- Cushions one side of a 650 g quadcopter that bumps into walls and people at 1.5 m/s.
- It surrounds two propeller ducts. Datum: midway between them, x along the craft, y toward the body; ducts at (±47.3, 0).
- Each duct offers a channel 22 mm high between flanges of 43 mm radius. A light strip in it reaches 41.4 mm.
- Posts of 3.5 mm stand at (±90.8, 0) and (±25.55, -37.7), and body posts of 3.5 mm at (±25, 47.7).
- The frame's hard edge is at 46.5 mm from each duct's axis.
- Leads leave each duct toward the body, 60° from the x axis, in a bundle up to 13 mm wide. They pass under the foam, which lies 1.5 mm above the frame there.
- 6,000 a year.

Stopping 0.73 J over 4 mm takes about 180 N on average, and about 370 N at the peak if the force rises evenly as the foam is pressed, so the piece must be soft and stand at least that far beyond the frame. It is EVA foam, routed from 22 mm sheet from both faces.

Each lobe has a radius of 50.7 mm. That is 4.2 mm beyond the hard edge, and as large as the body posts allow: they are 0.2 mm away.

The bores are 84.6 mm. They clear the light strip by 0.9 mm and still catch 0.7 mm behind the flanges. The foam is 8.4 mm thick there, and 10 mm between the two bores. Grooves 3.7 mm wide take the outer posts and leave over 5 mm of foam outside them. A 13 mm relief in each bore frees the leads.

On the outer side a flat fills the valley between the lobes, with a small triangular window in it.

The part in FreeCAD (millimetres):

```python
"""Bumper."""

import FreeCAD as App
import Part
from FreeCAD import Vector
from math import acos, asin, cos, degrees, radians, sin

MOTOR_X = 47.3
SPOKE_IN = 60  # the leads' way toward the body, from the x axis
POST_R = 43.5  # the outer posts (standoffs), from the duct's axis
POST_D = 3.5
POST_L = 25
THROAT_R = 38.4
FLANGE_T = 1.5
FLANGE_GAP = 13
FIT = 0.2
FOAM_R, FOAM_FLAT, FOAM_BLEND, FOAM_NOTCH_R = 50.7, 35, 14, 1.5
FOAM_WINDOW = (14.5, 27.5, 6.8)  # apex, base, half width
FOAM_T = POST_L - 2 * FLANGE_T
FOAM_BORE_R = 42.3  # clear of the wrapped strip, and caught between the duct's flanges
LEAD_RELIEF_R = 45

Z = Vector(0, 0, 1)


def polar(r, angle):
    return Vector(r * cos(radians(angle)), r * sin(radians(angle)), 0)


def arc(center, r, start, middle, end):
    """An arc through three angles about its center."""
    return Part.Arc(*[center + polar(r, a) for a in (start, middle, end)]).toShape()


def upright_fillet(solid, r):
    """Round all the edges along z."""
    edges = [e for e in solid.Edges if e.BoundBox.ZLength > FOAM_T / 2]
    return solid.makeFillet(r, edges)


POD_DUCTS = [
    App.Placement(Vector(-MOTOR_X, 0, 0), App.Rotation(Z, SPOKE_IN)),
    App.Placement(Vector(MOTOR_X, 0, 0), App.Rotation(Z, 180 - SPOKE_IN)),
]
OUTER_SPOKES = (120, 240)

apex, foot, half = FOAM_WINDOW

# the outline: two rounds, blended into the flat below and into a notch above
low = degrees(asin((FOAM_FLAT + FOAM_BLEND) / (FOAM_R + FOAM_BLEND)))
high = degrees(acos(MOTOR_X / (FOAM_R + FOAM_NOTCH_R)))
left, right = Vector(-MOTOR_X, 0, 0), Vector(MOTOR_X, 0, 0)
blend_left = left + polar(FOAM_R + FOAM_BLEND, -low)
blend_right = right + polar(FOAM_R + FOAM_BLEND, 180 + low)
notch = left + polar(FOAM_R + FOAM_NOTCH_R, high)
blend_middle = (90 + low) / 2
outline = Part.Wire([
    Part.LineSegment(blend_left + polar(FOAM_BLEND, 90), blend_right + polar(FOAM_BLEND, 90)).toShape(),
    arc(blend_right, FOAM_BLEND, 90, blend_middle, low),
    arc(right, FOAM_R, 180 + low, 360, 540 - high),
    arc(notch, FOAM_NOTCH_R, -high, -90, high - 180),
    arc(left, FOAM_R, high, 180, 360 - low),
    arc(blend_left, FOAM_BLEND, 180 - low, 180 - blend_middle, 90),
])
bumper = Part.Face(outline).extrude(Z * FOAM_T)

triangle = Part.makePolygon([
    Vector(0, -apex, 0), Vector(-half, -foot, 0), Vector(half, -foot, 0), Vector(0, -apex, 0),
])
window = upright_fillet(Part.Face(triangle).extrude(Z * FOAM_T), FOAM_NOTCH_R)

# the standoffs lie in grooves of the bore
r = (POST_D + FIT) / 2
a, b = Vector(POST_R - 2, -r, 0), Vector(POST_R, -r, 0)
c, d = Vector(POST_R, r, 0), Vector(POST_R - 2, r, 0)
groove_outline = Part.Wire([
    Part.LineSegment(a, b).toShape(),
    Part.Arc(b, Vector(POST_R + r, 0, 0), c).toShape(),
    Part.LineSegment(c, d).toShape(),
    Part.LineSegment(d, a).toShape(),
])
groove = Part.Face(groove_outline).extrude(Z * FOAM_T)
grooves = [groove.rotated(Vector(0, 0, 0), Z, angle) for angle in OUTER_SPOKES]

# room for the strip's lead
relief = Part.makeBox(
    2 * (LEAD_RELIEF_R - THROAT_R), FLANGE_GAP, FOAM_T,
    Vector(2 * THROAT_R - LEAD_RELIEF_R, -FLANGE_GAP / 2, 0),
)
relief = upright_fillet(relief, FOAM_NOTCH_R)

bore = Part.makeCylinder(FOAM_BORE_R, FOAM_T).multiFuse(grooves + [relief]).removeSplitter()

bumper = bumper.cut(window)
for place in POD_DUCTS:
    bumper = bumper.cut(bore.transformed(place.toMatrix()))

result = bumper.removeSplitter()
Part.show(result)
```
